This is the plain cover of a robot module, over its board, battery pack, motors and wiring. It takes knocks in damp, gritty pipes and comes off for service by lifting straight up. Six are needed a year.

Datum: the module's long axis, at mid-length.

- End plates: round on top with straight sides. Each has a rebate of 68.75 mm radius, running out to a lip at 78 mm from the middle. The lip's radius is 70 mm, and the cover should lie flush with it.
- Threads: M3 in both rebates, 73 mm from the middle. One is on top of each end plate and one on each side, 22 mm below the axis.
- Below the cover, a ledge on each flank has its top 30.3 mm under the axis.
- Behind one skirt stands the board, its back 62.6 mm from the axis and its lower edge 32 mm below it. Behind the other is a lithium-polymer pack, its face 66 mm from the axis and its underside 26 mm below it.
- It carries no structural load.

The rebate is 1.25 mm deep, so 1.2 mm sheet lies flush with the lips. I laser-cut the blank from 5052, which rolls without cracking, and roll it to a 70 mm outer radius. The sides run straight down from the half circle, so the cover lifts off without being spread.

It is 155.4 mm long, which leaves 0.3 mm at each lip. The skirts end 30 mm below the axis over their whole length, 0.3 mm over the ledges. Cut back by 11 mm over a length of 100 mm, they would leave a slot 11.3 mm high on each flank, and bare the board on one side, and the lowest 7 mm of the lithium pack on the other, to knocks and wet grit. The cover is not sealed along its lower edge: the 0.3 mm slit that remains still lets in damp and fine grit.

Five M3 screws hold it: four at the skirts' corners and one on top at one end. The holes are 3.8 mm, because a rolled sheet does not place them as closely as a milled part. The alloy stands up to the damp.

The part in build123d (millimetres):

```python
"""Shell."""

import math
from build123d import *

SHEET_HOLE, CLINCH_HOLE = 3.8, 4.2  # for M3 screws and clinch nuts in rolled or bent sheet
BODY_R = 70
SHELL_T, SHELL_END, SKIRT = 1.2, 78, -30
SHELL_SCREW_X, SKIRT_SCREW_Z = 73, -22
PORT_D, PORT_X = 40, -46  # round opening over the switches
VENT_D, VENT_XS, VENT_ANGLES = 3, range(-60, 61, 20), range(-66, 67, 22)
HATCH_END, HATCH_ANGLE, HATCH_LAP, HATCH_SCREW_X = 63, 30, 9, 59
AERIAL_X = -15
AERIAL_ANGLE = 58


def on_shell(x, angle, radius=BODY_R):
    """A place on the round of a module, so many degrees from its top toward +y."""
    return Rot(-angle, 0, 0) * Pos(x, 0, radius)


def on_skirt(x, side, radius=BODY_R):
    return Pos(x, side * radius, SKIRT_SCREW_Z) * Rot(-90 * side, 0, 0)


HATCH_SCREWS = [spot for x in (-HATCH_SCREW_X, HATCH_SCREW_X) for spot in (on_shell(x, 0), on_skirt(x, -1))]


def outline(points, plane=Plane.XZ):
    return plane * Face(Wire.make_polygon(points))


def shell_screws(end, radius=BODY_R):
    x = end * SHELL_SCREW_X
    return [on_skirt(x, -1, radius), on_skirt(x, 1, radius), on_shell(x, 0, radius)]


SHELL_HALF = SHELL_END - 0.3


def arch(radius, half_length):
    """Sheet rolled over a module, with a straight skirt on each side that ends just over the ledge."""
    with BuildPart() as sheet:
        with BuildSketch(Plane.YZ):
            for r, mode in ((radius, Mode.ADD), (radius - SHELL_T, Mode.SUBTRACT)):
                with Locations((0, -radius)):
                    SlotCenterToCenter(2 * radius, 2 * r, rotation=90, mode=mode)
            with Locations((0, SKIRT)):
                Rectangle(3 * radius, 3 * radius, align=(Align.CENTER, Align.MAX), mode=Mode.SUBTRACT)
        extrude(amount=half_length, both=True)
    return sheet.part


def hatch_side(angle):
    """All that lies on the -y side of a line so many degrees past a module's top."""
    far, a = 2 * BODY_R, math.radians(angle)
    return outline([(0, 0), (far * math.sin(a), far * math.cos(a)), (-far, far), (-far, -far), (0, -far)], Plane.YZ)


OPENING_ANGLE = HATCH_ANGLE - 5
SHELL_SCREWS = {end: shell_screws(end) + shell_screws(-end)[:2] for end in (-1, 1)}  # the top screw is at one end only
SHELL_HOLES = {
    "plain": [(SHELL_SCREWS[-1], SHEET_HOLE)],
    "head": [(SHELL_SCREWS[1], SHEET_HOLE), ([on_shell(PORT_X, 0)], PORT_D)],
    "hatch": [(SHELL_SCREWS[-1], SHEET_HOLE), (HATCH_SCREWS, CLINCH_HOLE)],
    "tail": [(SHELL_SCREWS[-1], SHEET_HOLE), ([on_shell(x, a) for x in VENT_XS for a in VENT_ANGLES], VENT_D),
             ([on_shell(AERIAL_X, AERIAL_ANGLE)], 6.5)],
}
kind = "plain"

sheet = arch(BODY_R, SHELL_HALF)
with BuildPart() as cover:
    add(sheet)
    for spots, d in SHELL_HOLES[kind]:
        with Locations(*spots):
            Cylinder(d / 2, 12, mode=Mode.SUBTRACT)
    if kind == "hatch":
        extrude(hatch_side(OPENING_ANGLE), HATCH_END - HATCH_LAP, both=True, mode=Mode.SUBTRACT)

result = cover.part
```
